A linear actuator lowers the front wheels of a wheelchair by turning a cross tube. Please design the crank between them.

Take the tube's axis as the origin, with distances to the rear and up.

- The tube is 38 mm in diameter, of weldable steel, and must turn with the crank.
- The actuator's fixed eye is 255 mm to the rear and 47 mm down. Between eyes it measures 225 mm closed, with 50 mm of stroke.
- Its rod ends in a fork with an 8.4 mm slot and a 12 mm pin.
- With the wheels up, the crank points to the rear, 32 degrees above level. From there it must turn 60 degrees, upward and forward.

The wheels need up to 139 N m. The actuator pushes 6 kN, and its locked screw may have to hold 15 kN. Rain and road dirt reach it. One per chair, 600 a year.

The stroke decides the crank's length. At 48 mm between centres, the eyes are 226 mm apart with the wheels up and 274 mm apart after 60 degrees. That uses the actuator's travel almost fully and leaves about 1 mm at each end. The lever about the tube is then at least 37 mm, so 6 kN gives 223 N m where 139 is needed.

The fork's slot asks for 8 mm plate. I choose S355, laser cut, because it welds to the tube and needs no tooling. The outline is two round ends joined by tangents. The large end has a 29 mm radius round a 38.2 mm hole, leaving a 10 mm ring to weld.

The eye has a 14 mm radius and a 12.2 mm hole, drilled for a true fit on the pin. Held at 15 kN, the pin presses on it with 156 MPa, and the steel beside the hole sees about 119 MPa.

Bare S355 would rust in the rain. Once welded, the crank and the tube are painted together, with the eye masked and then greased, so that it still turns freely in the fork.

The model, in CadQuery:

```python
"""Front crank, drawn flat: the tube's axis is the origin and the eye lies along x, which points 32 degrees above level to the rear with the wheels up."""

import math
import cadquery as cq

EYE_T = 8
EYE_R = 14
EYE_PIN = 12
EYE_HOLE = EYE_PIN + 0.2
TORQUE_D = 38
CRANK_ROOT_R = 29
FRONT_CRANK = (48, 32)


def polar(length, angle, centre=(0, 0)):
    return centre[0] + length * math.cos(math.radians(angle)), centre[1] + length * math.sin(math.radians(angle))


def link(length, first_r, second_r):
    """Two round ends joined by tangents, along x."""
    lean = math.degrees(math.acos((first_r - second_r) / length))
    return (
        cq.Workplane("XY")
        .moveTo(*polar(first_r, lean))
        .threePointArc((-first_r, 0), polar(first_r, -lean))
        .lineTo(*polar(second_r, -lean, (length, 0)))
        .threePointArc((length + second_r, 0), polar(second_r, lean, (length, 0)))
        .close()
    )


length = FRONT_CRANK[0]
root_r = CRANK_ROOT_R
tip_r = EYE_R
root_hole = TORQUE_D + 0.2
tip_hole = EYE_HOLE
t = EYE_T

result = (
    link(length, root_r, tip_r)
    .moveTo(0, 0)
    .circle(root_hole / 2)
    .moveTo(length, 0)
    .circle(tip_hole / 2)
    .extrude(t)
)
```
